A costumed robot wears a black ABS guard on each knee. Its upper end is a flat tongue, leaning back toward the thigh, and I want a white cap on the front of it that hides the tongue's outline yet shows some black as a pattern.

Measure from the middle of the tongue's root, upward along its front face. The tongue is 24 wide up to 8, 36 wide at 20 and 46 wide at its end, at 45; it is 2 thick. Carried on upward, its front face would meet the cloth of the thigh at about 72. The cap must not touch the cloth. Its sides should turn back toward the leg, so that no flat sheet edge faces the visitor.

The legs don't move. Expect knocks from bags and shoes, nothing more. Sixty a year.

A faceted white cap can come from flat sheet: 1.5 mm ABS, laser-cut and creased hot over a form. That needs no mould, and ABS can be solvent-cemented to the ABS tongue.

The front is a trapezoid 70 high, 34 wide at the bottom and 52 at the top. It starts 3 below the root, and at the tongue's end it is 46.3 wide, so it just covers the 46. Its top is at 67, where about 2 mm of air remains before the cloth.

An ear along each side widens from 1 to 13 and is folded back by 50° at an inside radius of 3. The ears turn the edges away from the visitor and stiffen the part that stands above the tongue.

Two slanting slots, 4.5 wide, show the black. They lie between 18 and 40 above the root, where the tongue is wide enough to back them fully.

The model, in FreeCAD:

```python
"""Knee cap. Its front lies on z = 0, and z points back to the leg; y runs up from its lower edge. The middle of the tongue's root is at y = 3, z = 1.5."""

import math
import FreeCAD as App
import Part
from FreeCAD import Vector

Y = Vector(0, 1, 0)
Z = Vector(0, 0, 1)
KNEE_CAP, CAP_EAR, KNEE_SLOT = (17, 26, 70), (13, 50), ((18, 41), (12.5, 23))  # half widths and height; an ear's width and fold; a slot's ends
SHEET = 1.5


def outline(points):
    """A face through corners."""
    return Part.Face(Part.makePolygon([*points, points[0]]))


def slot(a, b, width):
    """A round-ended face between two centres."""
    a, b = Vector(*a), Vector(*b)
    along = (b - a).normalize() * (width / 2)
    across = Vector(-along.y, along.x, 0)
    return Part.Face(Part.Wire([
        Part.LineSegment(a - across, b - across).toShape(),
        Part.Arc(b - across, b + along, b + across).toShape(),
        Part.LineSegment(b + across, a + across).toShape(),
        Part.Arc(a + across, a - along, a - across).toShape(),
    ]))


def bend_and_flange(width, edge, angle, t, radius):
    """An ear whose root runs up y from the origin, bent up from +x."""
    a = math.radians(angle)
    section = outline([Vector(0, y, z) for y, z in ((0, 0), (edge, 0), (edge, t), (0, t))])
    bend = section.revolve(Vector(0, 0, t + radius), -Y, angle)

    flange = outline([Vector(x, y, -t) for x, y in ((0, 0), (1, 0), (width, edge), (0, edge))]).extrude(Z * t)
    corner = [e for e in flange.Edges if (e.CenterOfMass - Vector(width, edge, -t / 2)).Length < 0.01]
    flange = flange.makeFillet(2, corner)
    # The inner face of the flange: its x runs away from the bend.
    origin = Vector(radius * math.sin(a), 0, t + radius * (1 - math.cos(a)))
    flange = flange.transformed(App.Placement(origin, App.Rotation(-Y, angle)).toMatrix())
    return bend.fuse(flange)


def make_knee_cap():
    (low, high, height), (width, fold) = KNEE_CAP, CAP_EAR
    edge, lean = math.hypot(high - low, height), math.atan2(high - low, height)
    web = outline([Vector(-low, 0, 0), Vector(low, 0, 0), Vector(high, height, 0), Vector(-high, height, 0)]).extrude(Z * SHEET)
    for side in (-1, 1):
        web = web.cut(slot(*((side * x, y, 0) for x, y in KNEE_SLOT), 4.5).extrude(Z * SHEET))

    ear = bend_and_flange(width, edge, fold, SHEET, 2 * SHEET)
    ears = []
    for side, shape in ((1, ear), (-1, ear.mirror(Vector(0, 0, 0), Vector(1, 0, 0)))):
        root = App.Placement(Vector(side * low, 0, 0), App.Rotation(Z, -side * math.degrees(lean)))
        ears.append(shape.transformed(root.toMatrix()))
    return web.multiFuse(ears).removeSplitter()


result = make_knee_cap()
Part.show(result)
```
